A survey drone measures its height with a small radar altimeter, which must see the ground past the payload box. The boom holds it behind that box.

Datum: the underside of the cage floor, on the centre line, y rearward, z up. Two M4 studs point down at x ±14, y = 112. The altimeter is 50 x 64 x 16 mm, 80 g, and looks down; its top has M3 threads, 7 deep, on a 28 x 48 mm pattern. The payload box's rim ends at y = 214, 168 mm below the datum. Nothing of the altimeter may lie over it, and the wider its free view the better. Latch ramps hang from the floor outside x = ±45. The floor is 2 mm 5052 sheet; behind its window only a strip from y = 84 to 125 is left, held by posts at x = ±77.

The rotors turn at 48 times a second in hover and 66 at full power. We build 50 a year.

View and stiffness shape this part. With the altimeter's middle at y = 250 its front edge is 4 mm behind the rim. Hung straight from a flat strip, it would have about 14° free toward the box. Dropping the strip by 50 mm widens that to 20°. So the strip is joggled: level to y = 140, down at 45°, then level again to y = 282.

It is 5052-H32, 44 mm wide, laser-cut and bent twice at a 5 mm radius. On a rigid root I estimate the first bending mode near 60 Hz at 4 mm thick, and about 40 at 3 mm. But the cage floor isn't rigid: 1 N at the altimeter bends the boom by 0.05 mm, and twists the floor's strip enough to lower the altimeter by about 0.1 mm more. That brings the mode down to 60 x √(0.05 / 0.15), about 35 Hz. It is below hover's 48, so 4 mm doesn't do what it was chosen for: every start and stop sweeps through the mode. The boom needs a shake test up to 66 Hz with the altimeter on, and hung from the cage floor, not from a stiff block. If the peak lies above 40 Hz, it is too near hover; the boom must then be 3 mm thick, which lowers it, with M3 x 8 screws.

M3 x 10 screws leave 6 mm in the altimeter's threads.

The part in build123d (millimetres):

```python
"""Altimeter boom. Its top face starts at z = 0, under the cage floor."""

import math
from build123d import *

def tan(degrees):
    return math.tan(math.radians(degrees))


CLEAR = {3: 3.4, 4: 4.5, 5: 5.5}
BOOM_W, BOOM_T, BOOM_BEND_R, BOOM_SLOPE, BOOM_DROP = 44, 4, 5, 45, 50
BOOM_FROM, BOOM_KNEE, BOOM_END, BOOM_BOLT = 102, 140, 282, (14, 112)
ALTIMETER_Y = 250
ALTIMETER_SCREWS = (28, 48)


def corners(x, y):
    return [(x, y), (-x, y), (-x, -y), (x, -y)]


def section(points, plane=Plane.XZ):
    """A closed outline; a third number rounds that corner."""
    with BuildSketch(plane) as outline:
        with BuildLine():
            Polyline(*[p[:2] for p in points], close=True)
        make_face()
        for p in points:
            if len(p) > 2:
                fillet(outline.vertices().sort_by_distance((*p[:2], 0))[0], p[2])
    return outline.sketch


def holes(places, d):
    with BuildSketch() as pattern:
        with Locations(places):
            Circle(d / 2)
    return pattern.sketch


BOOM_BOLTS = [(BOOM_BOLT[0], BOOM_BOLT[1]), (-BOOM_BOLT[0], BOOM_BOLT[1])]
BOOM_FOOT = BOOM_KNEE + BOOM_DROP / tan(BOOM_SLOPE)
ALTIMETER_HOLES = [(x, ALTIMETER_Y + y) for x, y in corners(ALTIMETER_SCREWS[0] / 2, ALTIMETER_SCREWS[1] / 2)]

shift, outer = BOOM_T * tan(BOOM_SLOPE / 2), BOOM_BEND_R + BOOM_T
with BuildPart() as boom:
    extrude(section([(BOOM_FROM, 0), (BOOM_KNEE, 0, outer), (BOOM_FOOT, -BOOM_DROP, BOOM_BEND_R), (BOOM_END, -BOOM_DROP), (BOOM_END, -BOOM_DROP - BOOM_T),
                     (BOOM_FOOT - shift, -BOOM_DROP - BOOM_T, outer), (BOOM_KNEE - shift, -BOOM_T, BOOM_BEND_R), (BOOM_FROM, -BOOM_T)], Plane.YZ), BOOM_W / 2, both=True)
    for places, size in ((BOOM_BOLTS, 4), (ALTIMETER_HOLES, 3)):
        extrude(holes(places, CLEAR[size]), -BOOM_DROP - BOOM_T, mode=Mode.SUBTRACT)

result = boom.part
```
